We need the bottom skirt of a round indoor robot, 30 a year. It closes the gap under the body and holds the low sensors. Heights are from the floor, bearings from straight back.

- Chassis: 163 mm radius, underside at 17. M4 screws come from below on a 155 mm radius at 0, 58, 135, 180, 225 and 302°, into a printed shell above.
- That shell's lower edge: 178 mm radius, at 28.
- Drive wheels: 120 × 24, centred 145 mm to each side. On their springs they move 6 up and 10 down.
- Casters: pivots 126 ahead and 52 to each side, 116 behind and 72 to each side. They sweep a 36 mm radius at height 25, less lower down.
- Floor sensors, 6 × 10, looking down at radius 168: ±12, ±63, ±117, ±168°.
- Range sensors, 6 × 3, looking outward over 60° at height 21, faces at radius 176: 90, 120, 149, 159, 180, 201, 211, 240, 270°.

Stay inside 182 mm radius and 6 mm off the floor. It takes only light knocks.

The skirt has many seats, a painted face and little load. At 30 a year a mould would not pay, so it is printed in PA12, standing across the printer's diagonal.

It is a ring of 177 mm radius from 13 to 28 mm, with a 4 mm floor under the chassis and a 4 mm upright wall. The lower outer edge is rounded 8 mm. The floor is open inside 162 mm except for lugs round the screws.

Two large prints can differ by 0.9 mm across the screw circle. The M4 holes are therefore 5 mm, with flat 9.5 mm seats that let the heads shift too. The seats are 2.2 mm deep, which sinks the heads.

Sensor bores are 6.1 mm for bonding. Five front bumps reach 178 mm radius and down to 8 mm, the middle one to 10 mm; their conical dimples keep the sensors' view open. The front caster cut-outs taper, which leaves more of the bumps standing. The rear ones are upright, since a taper there would end in a feather edge.

The part in FreeCAD (millimetres):

```python
"""Lower rim. It is built with Z up from the floor and X pointing back, then tilted 45 degrees about Y, as it is printed."""

import math

import FreeCAD as App
import Part
from FreeCAD import Vector

SHELL = 3  # wall of the shell above; the rim's is 1 thicker
CLEARANCE = 13
RIM_TOP = 28
RIM_R = 177
RIM_EDGE = 8
RIM_OPENING = 162
PODS = {180: 23, 159: 21, 201: 21, 149: 21, 211: 21}  # bumps under the rim: bearing, height of the centre
POD_R, POD_CIRCLE, POD_DIMPLE = 13, 165, 13
EYE_Z, EYE_FACE, EYE_D, EYE_L = 21, 176, 6, 3  # a range sensor lies in each bump's dimple
FLANK_EYES = (90, 120, 240, 270)  # four more look to the sides
CLIFF_AT = (12, 63, 117, 168)
CLIFF_CIRCLE = 168
CLIFF_D = 6
LUG_CIRCLE = 155
LUG_AT = (0, 58, 135, 180, 225, 302)
LUG_HOLE, LUG_SEAT = 5, (9.5, 2.2)  # their holes and flat seats are wide, since two prints differ by 0.9 across that circle
CHASSIS_Z = 17
WHEEL_D = 120
WHEEL_W = 24
TRACK = 290
CASTER_AT, CASTER_ROOM = {-1: (126, 52), 1: (116, 72)}, 76  # front and rear pivots; the chassis leaves them 76 across, and the rim 74
PRINT_TILT = (Vector(0, 0, 0), Vector(0, 1, 0), 45)  # it stands across the printer's diagonal


def polar(r, angle, z=0):
    return Vector(r * math.cos(math.radians(angle)), r * math.sin(math.radians(angle)), z)


SIDES = (-1, 1)
CASTERS = [Vector(end * x, s * y, 0) for end, (x, y) in CASTER_AT.items() for s in SIDES]
EYE_AT = sorted([*PODS, *FLANK_EYES])

rim = Part.makeCylinder(RIM_R, RIM_TOP - CLEARANCE, Vector(0, 0, CLEARANCE))
rim = rim.makeFillet(RIM_EDGE, [e for e in rim.Edges if abs(e.CenterOfMass.z - CLEARANCE) < 0.01])
rim = rim.makeFillet(SHELL / 2, [e for e in rim.Edges if abs(e.CenterOfMass.z - RIM_TOP) < 0.01])

pods = []
for bearing, height in PODS.items():
    pod = Part.makeSphere(POD_R)
    pod.Placement = App.Placement(polar(POD_CIRCLE, bearing, height), App.Rotation(Vector(0, 0, 1), bearing + 180))
    pods.append(pod)
rim = rim.multiFuse(pods)
rim = rim.cut(Part.makeBox(3 * RIM_R, 3 * RIM_R, 2 * POD_R, Vector(-1.5 * RIM_R, -1.5 * RIM_R, RIM_TOP)))
rim = rim.removeSplitter()
rim = rim.cut(Part.makeCylinder(RIM_R - SHELL - 1, RIM_TOP - CHASSIS_Z, Vector(0, 0, CHASSIS_Z)))

opening = Part.makeCylinder(RIM_OPENING, RIM_TOP)
for a in LUG_AT:
    opening = opening.cut(Part.makeCylinder(RIM_OPENING - LUG_CIRCLE + 2, RIM_TOP, polar(LUG_CIRCLE, a)))
opening = opening.cut(Part.makeCylinder(POD_R - 7, RIM_TOP, polar(POD_CIRCLE, 180)))
rim = rim.cut(opening)

length, width = WHEEL_D - 8, TRACK + WHEEL_W + 4
wheels = Part.makeBox(length, width, RIM_TOP, Vector(-length / 2, -width / 2, 0))
wheels = wheels.makeFillet(2, [e for e in wheels.Edges if abs(e.CenterOfMass.z - RIM_TOP / 2) < 0.01])
rim = rim.cut(wheels)

# Room for the casters to swivel: tapered behind the bumps, and upright at the rear, where a taper would leave a feather edge
swivel_r = CASTER_ROOM / 2 - 1
swivel = Part.makeCone(CASTER_ROOM / 2 - 13, swivel_r, CHASSIS_Z - 1)
swivel = swivel.fuse(Part.makeCylinder(swivel_r, RIM_TOP - CHASSIS_Z + 1, Vector(0, 0, CHASSIS_Z - 1)))
for at in CASTERS[:2]:
    rim = rim.cut(swivel.translated(at))
for at in CASTERS[2:]:
    rim = rim.cut(Part.makeCylinder(swivel_r, RIM_TOP, at))

for a in LUG_AT:
    rim = rim.cut(Part.makeCylinder(LUG_SEAT[0] / 2, CLEARANCE + LUG_SEAT[1], polar(LUG_CIRCLE, a)))
    rim = rim.cut(Part.makeCylinder(LUG_HOLE / 2, RIM_TOP, polar(LUG_CIRCLE, a)))
for s in SIDES:
    for a in CLIFF_AT:
        rim = rim.cut(Part.makeCylinder((CLIFF_D + 0.1) / 2, RIM_TOP, polar(CLIFF_CIRCLE, s * a)))
for a in EYE_AT:
    rim = rim.cut(Part.makeCylinder((EYE_D + 0.1) / 2, 2 * EYE_L + 1, polar(POD_CIRCLE + POD_R + 1, a, EYE_Z), polar(-1, a)))
for a in PODS:
    rim = rim.cut(Part.makeCone(EYE_D / 2, POD_DIMPLE / 2, POD_CIRCLE + POD_R - EYE_FACE, polar(EYE_FACE, a, EYE_Z), polar(1, a)))

result = rim.removeSplitter().rotated(*PRINT_TILT)
Part.show(result)
```
